- Links a crank in a robot's shoulder to the tail of its forearm, so that the elbow's motor can stay in the turret.
- It joins two hardened pins, 8 mm across and 175 mm apart.
- It swings on drawn-cup needle bearings, 8 x 12 x 8 mm, which need a press seat.
- Force: up to 1400 N, pulling and pushing.
- At the forearm it runs in a fork 8.4 mm wide. Beyond the pin there, 11 mm are free.
- In the folded position its centre line passes 16 mm from the elbow's axis. A hub of 8 mm radius lies there in the rod's own plane.
- Indoors; 400 a year.

The fork leaves 8.4 mm, so I cut the rod by laser from 7.94 mm aluminium 6061-T6 plate. That gives 0.23 mm a side and almost the full length of the needle bearings.

Each eye has a 9 mm radius, 2 mm inside the free space. The seats are reamed to 11.975 mm in a jig that also fixes their distance, and the 12 mm cups are pressed in. Beside a seat 3 mm of wall remains: 1400 / (2 × 3 × 7.94) = 29 MPa.

Between the eyes the rod narrows to 9 mm. A straight bar as wide as the eyes would strike the elbow's hub when folded, since 16 - 9 = 7 mm is less than the hub's 8 mm. The waist leaves 3.5 mm.

In compression the waist buckles at π² × 69 000 × 375 / 175² = 8.3 kN, about six times the load. The rod is tumbled and painted.

The part in OpenSCAD (millimetres):

```openscad
// Drive rod.

$fn = 96;

LINK = 175;
LEAD = 0.3;
ROD_T = 7.94;
ROD_SEAT = 11.975;
eps = 0.01;

function polar(radius, angle, centre = [0, 0]) =
    [centre[0] + radius * cos(angle), centre[1] + radius * sin(angle)];

function wrap(angle) = angle - 360 * floor(angle / 360);

// Direction from the centre of circle a to where the band leaves it for circle b.
function way(a, b) =
    atan2(b[1] - a[1], b[0] - a[0])
    - acos((a[2] - b[2]) / norm([b[0] - a[0], b[1] - a[1]]));

// A face inside a taut band round circles [x, y, r], listed anticlockwise; a negative r is a hollow corner.
module band(circles) {
    n = len(circles);
    ways = [for (k = [0 : n - 1]) way(circles[k], circles[(k + 1) % n])];
    polygon([
        for (k = [0 : n - 1])
            let (
                c = circles[k],
                come = ways[(k + n - 1) % n],
                go = ways[k],
                turn = c[2] > 0 ? wrap(go - come) : -wrap(come - go),
                steps = 2 * ceil($fn * abs(turn) / 720)
            )
            for (i = [0 : steps])
                polar(c[2], come + turn * i / steps, c)
    ]);
}

// Reamed or bored holes with a lead-in.
module seats(places, diameter, depth) {
    r = diameter / 2;
    for (place = places)
        translate(place)
            rotate_extrude()
                polygon([
                    [0, eps],
                    [0, -depth - eps],
                    [r, -depth - eps],
                    [r, -LEAD],
                    [r + LEAD + eps, eps]
                ]);
}

difference() {
    linear_extrude(height = ROD_T)
        band([
            [0, 0, 9],
            [19, -19.5, -15],
            [LINK - 19, -19.5, -15],
            [LINK, 0, 9],
            [LINK - 19, 19.5, -15],
            [19, 19.5, -15]
        ]);
    seats([[0, 0, ROD_T], [LINK, 0, ROD_T]], ROD_SEAT, ROD_T);
}
```
